- Closes a servo motor's housing and supports the rear bearing, encoder, cover and power socket.
- Datum: housing joint, z = 0, rearward positive, y up.
- Housing: bore at least Ø122.5, 5 deep; four M6 at (59, −35) and its quarter turns.
- Winding: its insulating ring, Ø114, reaches in to z = 2.5, and the links between its coils, within Ø108, to z = 15.
- Bearing 47 × 14 from z = 14, free to slide; a spring washer 2.5 mm high behind it. Its ring must not creep round.
- Shaft behind it: Ø20, then Ø9.
- Cover: joint at z = 30, bore Ø90 × 5, four M4 on Ø108 at 0°, 90°, 180°, 270°.
- Encoder: face at z = 35, two M3 on Ø60 at 150° and 330°.
- Socket: 29 mm square, seat 70.5 above the axis at z = 15, four M2.5 on a 23 mm square; four 1.8 mm leads pass inside. One is earth, on an M4 terminal.
- Both joints sealed with 1.5 mm cord.
- Loads: 231 N across, 120 N along; heat to shed.
- 20,000 a year.

So many seats on one body, at 20,000 a year, call for a die casting in A380. One slide forms the Ø23 well under the socket and the Ø15 lead hole in its floor. The registers, bearing seat and joint faces are then turned, and the socket's seat is milled flat.

The bearing seat is Ø47 H7, so the ring can slide against its spring washer. A Ø49.6 groove at its middle takes an O-ring, whose friction stops creep but not sliding.

The inside is open to Ø116 around the bearing hub, which leaves room for the leads. Ribs tie the hub to the outer wall. Each joint register has a groove 1.25 mm deep for its cord.

The screw lugs are 9.5 mm thick. Beside each lug stand five tapered fins that add cooling surface and release from the die. The earth boss is faced to bare metal, because the coating would insulate it.

CAD program (build123d, mm):

```python
"""Rear shield. A size named _AT lies that far behind the motor's front flange face, which is 95 ahead of z = 0."""

from functools import cache
from math import cos, radians, sin, tan
from build123d import *

FRAME = 130
STOCK, DRAFT, CORE_DRAFT, PIN_DRAFT, LEAD_IN = 0.6, 1.5, 2, 2.5, 0.5
REGISTER_D, REGISTER_L, REGISTER_PLAY, SHIELD_ROOM_D = 122.5, 5, 0.04, 116  # H7/h7
GROOVE_FROM = 1.3
GROOVE_W = 2
GROOVE_DEPTH = 1.25
PITCH = {2.5: 0.45, 3: 0.5, 4: 0.7, 6: 1}
CLEARANCE = {2.5: 2.9, 3: 3.4, 4: 4.5, 6: 6.6}
MOUTH = 0.3  # chamfer on holes
BOSS_D, INNER_RIB_W = 9, 3
REAR_PIN = (51.7, -38)
CORE_PIN_D = 4.6
HOUSING_AT = 16
HOUSING_L = 79
LOBE_W, BAND_W = 85, 38
FIN_PITCH = 5
FIN_T = 2
FIN_GROOVES = 4
DEEP_GROOVE = 9
BODY_SCREW = (59, -35)
GROOVE_YS = [BAND_W / 2 + (FIN_T + FIN_PITCH) / 2 + k * FIN_PITCH for k in range(FIN_GROOVES)]
REAR_AT = HOUSING_AT + HOUSING_L
REAR_L, REAR_D, LUG_T = 30, 126, 9.5
REAR_FIN_GAP, REAR_FIN_TIP, REAR_FIN_CORNER = 2.2, 1.4, 3
REAR_POCKETS = [[(50, 21), (62.4, 21), (62.4, 39.8), (44, 39.8)], [(50, -21), (62.4, -21), (62.4, -29), (50, -29)]]
PAD_W, PEDESTAL_H, WELL_D = 30, 70.5, 23
WELL_FLOOR, LEAD_HOLE_D, LEAD_HOLE_Z = 60.5, 15, 13
REAR_WALL, REAR_HUB_D, REAR_RIB_Z, COVER_BOSS_Z = 4, 55, 21, 19
EARTH_R, EARTH_Z, EARTH_FACE_D, EARTH_THREAD = 38, 17, 12, (4, 9)
COVER_BORE = 90
COVER_PCD = 108
COVER_THREAD = (4, 7.2)
PLATE_HOLES = 23
PLATE_THREAD = (2.5, 5)
REAR_BEARING, REAR_BEARING_AT = (20, 47, 14), 109  # 6204
SEAT_PLAY = 0.02
WAVE_FITTED = 2.5
WAVE_AT = REAR_BEARING_AT + REAR_BEARING[2]
CREEP_RING_AT, CREEP_GROOVE_D = REAR_BEARING_AT + REAR_BEARING[2] / 2, 49.6  # a lightly squeezed O-ring keeps the floating outer ring from turning
SHAFT_HOLE_D, ENCODER_PCD, ENCODER_ANGLES, ENCODER_THREAD = 30, 60, (150, 330), (3, 6.5)


def polar(r, angle):
    return r * cos(radians(angle)), r * sin(radians(angle))


def turned(points, angle):
    """Corners (x, y, and a radius if they have one) turned about the origin."""
    c, s = polar(1, angle)
    return [(x * c - y * s, x * s + y * c, *rest) for x, y, *rest in points]


def lean(length, angle=DRAFT):
    return length * tan(radians(angle))


def outline(corners, plane=Plane.XZ):
    """A sketch through corners (u, v) or (u, v, radius); on the usual plane they are (r, z), for a revolve."""
    with BuildSketch(plane) as sketch:
        with BuildLine():
            area = sum(a[0] * b[1] - a[1] * b[0] for a, b in zip(corners, [*corners[1:], corners[0]]))
            Polyline(*[c[:2] for c in corners[::1 if area > 0 else -1]], close=True)
        make_face()
        for u, v, radius in (c for c in corners if len(c) == 3):
            fillet(sketch.vertices().sort_by_distance((u, v, 0))[0], radius)
    return sketch.sketch


def forward(z):
    """A plane at z that faces forward, to the housing; its y is the piece's -y."""
    return Plane((0, 0, z), x_dir=(1, 0, 0), z_dir=(0, 0, -1))


def pad_plane(height, z=PAD_W / 2):
    """The seat of a connector: z outward, y forward, to the housing."""
    return Plane((0, height, z), x_dir=(1, 0, 0), z_dir=(0, 1, 0))


QUARTERS = (0, 90, 180, 270)
BODY_SCREWS = [turned([BODY_SCREW], a)[0] for a in QUARTERS]
COVER_SCREWS = [polar(COVER_PCD / 2, a) for a in QUARTERS]
PLATE_SCREWS = [turned([(PLATE_HOLES / 2, PLATE_HOLES / 2)], a)[0] for a in QUARTERS]
ENCODER_SCREWS = [polar(ENCODER_PCD / 2, a) for a in ENCODER_ANGLES]


def drill_depth(d, depth):
    """To the point of the 140 degree tap drill, two pitches and its cone past the thread."""
    return round(depth + 2 * PITCH[d] + lean((d - PITCH[d]) / 2, 20), 1)


@cache
def tapped_hole(d, depth):
    """A blind thread with its chamfer and tap drill, from z = 0 down."""
    r, core, point = d / 2, (d - PITCH[d]) / 2, drill_depth(d, depth)
    with BuildPart() as hole:
        revolve(outline([(0, 0), (r + MOUTH, 0), (r, -MOUTH), (r, -depth), (core, -depth), (core, lean(core, 20) - point), (0, -point)]), Axis.Z)
    return hole.part


def register(d, z, way):
    """Corners of a register that stands on the face at z: O-ring groove, land and lead-in."""
    r, root = (d - REGISTER_PLAY) / 2, d / 2 - GROOVE_DEPTH
    steps = [(r, 0), (r, GROOVE_FROM), (root, GROOVE_FROM), (root, GROOVE_FROM + GROOVE_W), (r, GROOVE_FROM + GROOVE_W), (r, REGISTER_L - LEAD_IN), (r - LEAD_IN, REGISTER_L)]
    return [(x, z + way * h) for x, h in steps]


def cored_pockets(shapes, z0, z1):
    """Tapered pockets in a joint face at z0, outside its register."""
    with BuildPart() as pockets:
        for corners in shapes:
            for z, inset in ((z0, 0), (z1, lean(abs(z1 - z0), PIN_DRAFT))):
                with BuildSketch(Plane.XY.offset(z)) as sketch:
                    add(outline([(0, 0), *corners], Plane.XY))
                    if inset:
                        offset(amount=-inset, kind=Kind.INTERSECTION)
                    Circle(REGISTER_D / 2 + 1 + inset, mode=Mode.SUBTRACT)
                    fillet(sketch.vertices(), 1.2 - inset)
            loft(ruled=True)
    return pockets.part


def core_pin(d, z0, z1):
    """A tapered pin of the die, d across at its root z0."""
    with BuildPart() as pin:
        revolve(outline([(0, z0), (d / 2, z0), (d / 2 - lean(abs(z1 - z0), PIN_DRAFT), z1), (0, z1)]), Axis.Z)
    return pin.part


def rear_lobe():
    """One side of the rear shield: the screw's lug, and five tapered fins."""
    width, top = (LOBE_W - BAND_W) / 2, REAR_L - 0.3
    with BuildPart() as lobe:
        with BuildSketch(Plane.XY.offset(-STOCK)):
            with Locations((FRAME / 2, (LOBE_W + BAND_W) / 4)):
                Rectangle(24, width, align=(Align.MAX, Align.CENTER))
        extrude(amount=top + STOCK, taper=1)
        fillet(lobe.edges().group_by(Axis.Z)[-1].sort_by(Axis.X)[-1], REAR_FIN_CORNER)
        root, mouth = REAR_FIN_GAP / 2, (FIN_PITCH - REAR_FIN_TIP) / 2
        for y in GROOVE_YS:
            extrude(outline([(y - mouth, REAR_L), (y - root, LUG_T, 1), (y + root, LUG_T, 1), (y + mouth, REAR_L)], Plane.YZ.offset(FRAME / 2 - DEEP_GROOVE - 2).rotated((0, -CORE_DRAFT, 0))), amount=FRAME, dir=(1, 0, 0), mode=Mode.SUBTRACT)
        with BuildSketch(Plane.XY.offset(-STOCK)):
            with Locations((FRAME / 2, -(LOBE_W + BAND_W) / 4)):
                RectangleRounded(24, width, 1, align=(Align.MAX, Align.CENTER))
        extrude(amount=LUG_T + STOCK, taper=DRAFT)
        with Locations(BODY_SCREW):
            add(core_pin(CLEARANCE[6] - 0.5, LUG_T, -STOCK), mode=Mode.SUBTRACT)
    return lobe.part


def rear_pockets():
    """What is cored out of one side from the joint face."""
    with BuildPart() as pockets:
        add(cored_pockets(REAR_POCKETS, -STOCK, LUG_T - 3))
        with Locations(REAR_PIN):
            add(core_pin(CORE_PIN_D, -STOCK, LUG_T - 3))
    return pockets.part


def lead_well():
    """What the die's slide forms in the pedestal: a well, and the leads' hole in its floor."""
    with BuildPart() as well:
        with BuildSketch(pad_plane(PEDESTAL_H + 2).reverse()):
            Circle(WELL_D / 2)
        extrude(amount=PEDESTAL_H + 2 - WELL_FLOOR, taper=3)
        with BuildSketch(pad_plane(WELL_FLOOR, z=LEAD_HOLE_Z).reverse()):
            Circle(LEAD_HOLE_D / 2)
        extrude(amount=WELL_FLOOR - SHIELD_ROOM_D / 2 + 2, taper=3)
    return well.part


@cache
def rear_shield_casting():
    """As it leaves the die, which parts at the joint face."""
    nose, back, top = -REGISTER_L - STOCK, REAR_L + STOCK, REAR_L + REGISTER_L + STOCK
    floor, inner_floor, step = REAR_L - REAR_WALL, REAR_L + REGISTER_L - REAR_WALL, COVER_BORE / 2 - REAR_WALL
    hub, shoulder, seat = REAR_BEARING_AT - REAR_AT - 1, WAVE_AT + WAVE_FITTED - REAR_AT - STOCK, REAR_BEARING[1] / 2 - 0.4
    with BuildPart() as casting:
        revolve(outline([(0, nose), (REGISTER_D / 2 + 0.4, nose), (REGISTER_D / 2 + STOCK, -STOCK), (REAR_D / 2, -STOCK), (REAR_D / 2 - lean(back), back, 1.5),
                         (COVER_BORE / 2 + STOCK, back), (COVER_BORE / 2 + 0.4, top), (0, top)]), Axis.Z)
        with PolarLocations(0, 4):
            add(rear_lobe())
        with PolarLocations(0, 4):
            add(rear_pockets(), mode=Mode.SUBTRACT)
        # Pedestal of the power connector
        with BuildSketch(Plane.XY.offset(-STOCK)):
            with Locations((0, PEDESTAL_H + STOCK + 0.3)):
                Rectangle(PAD_W + 1, 16, align=(Align.CENTER, Align.MAX))
        extrude(amount=back + STOCK, taper=1)
        # Room for the leads round the bearing's hub
        revolve(outline([(0, nose), (SHIELD_ROOM_D / 2, nose), (SHIELD_ROOM_D / 2 - lean(floor - nose, CORE_DRAFT), floor, 1.5), (step, floor, 1.5), (step - 0.5, inner_floor, 1.5),
                         (REAR_HUB_D / 2 + lean(inner_floor - hub, CORE_DRAFT), inner_floor, 1.5), (REAR_HUB_D / 2, hub), (seat, hub), (seat - 0.55, shoulder),
                         (SHAFT_HOLE_D / 2 - 0.4, shoulder), (SHAFT_HOLE_D / 2 - 0.8, top), (0, top)]), Axis.Z, mode=Mode.SUBTRACT)
        # Ribs, and bosses for the encoder, the earth screw and the cover
        with BuildSketch(forward(REAR_L - 1)):
            with PolarLocations((step + SHIELD_ROOM_D / 2) / 2, 6, start_angle=ENCODER_ANGLES[0]):
                Rectangle(SHIELD_ROOM_D / 2 - step + 2, INNER_RIB_W)
        extrude(amount=REAR_L - 1 - REAR_RIB_Z - 1, taper=3)
        with BuildSketch(forward(inner_floor + 1)):
            with PolarLocations((step + REAR_HUB_D / 2) / 2, 6, start_angle=ENCODER_ANGLES[0]):
                Rectangle(step - REAR_HUB_D / 2 + 5, INNER_RIB_W + 1)
        extrude(amount=inner_floor + 1 - REAR_RIB_Z, taper=3)
        for places, d, root, face in ((ENCODER_SCREWS, BOSS_D - 1, inner_floor + 1, REAR_RIB_Z - 1), ([(0, EARTH_R)], BOSS_D + 1, inner_floor + 1, EARTH_Z - STOCK), (COVER_SCREWS, BOSS_D, floor + 1, COVER_BOSS_Z)):
            with BuildSketch(forward(root)):
                with Locations(*[(x, -y) for x, y in places]):
                    Circle(d / 2)
            extrude(amount=root - face, taper=CORE_DRAFT)
        add(lead_well(), mode=Mode.SUBTRACT)
    return casting.part


seat, hub, shoulder, top = (REAR_BEARING[1] + SEAT_PLAY) / 2, REAR_BEARING_AT - REAR_AT - 1, WAVE_AT + WAVE_FITTED - REAR_AT, REAR_L + REGISTER_L
with BuildPart() as shield:
    add(rear_shield_casting())
    # Turned: both registers and joint faces, the shaft's hole and the bearing seat
    revolve(outline([*register(REGISTER_D, 0, -1)[::-1], (FRAME, 0), (FRAME, REAR_L), *register(COVER_BORE, REAR_L, 1), (SHAFT_HOLE_D / 2 + LEAD_IN, top), (SHAFT_HOLE_D / 2, top - LEAD_IN),
                     (SHAFT_HOLE_D / 2, shoulder), (seat, shoulder), (seat, hub + LEAD_IN), (seat + 2 * LEAD_IN, hub - LEAD_IN), (seat + 2 * LEAD_IN, -REGISTER_L)]), Axis.Z, mode=Mode.INTERSECT)
    with Locations((0, 0, CREEP_RING_AT - REAR_AT)):
        Cylinder(CREEP_GROOVE_D / 2, GROOVE_W, mode=Mode.SUBTRACT)
    # The connector's seat is milled flat
    with Locations(pad_plane(PEDESTAL_H)):
        Box(2 * PAD_W, 2 * PAD_W, 5, align=(Align.CENTER, Align.CENTER, Align.MIN), mode=Mode.SUBTRACT)
        with Locations(*PLATE_SCREWS):
            add(tapped_hole(*PLATE_THREAD), mode=Mode.SUBTRACT)
    with Locations(*BODY_SCREWS):
        Hole(CLEARANCE[6] / 2)
    with Locations(*[(x, y, REAR_L) for x, y in COVER_SCREWS]):
        add(tapped_hole(*COVER_THREAD), mode=Mode.SUBTRACT)
    with Locations(*[(x, y, top) for x, y in ENCODER_SCREWS]):
        add(tapped_hole(*ENCODER_THREAD), mode=Mode.SUBTRACT)
    # The earth boss is faced to bare metal
    with Locations(Location((0, EARTH_R, EARTH_Z), (180, 0, 0))):
        Cylinder(EARTH_FACE_D / 2, 2 * STOCK, align=(Align.CENTER, Align.CENTER, Align.MIN), mode=Mode.SUBTRACT)
        add(tapped_hole(*EARTH_THREAD), mode=Mode.SUBTRACT)

result = shield.part
```
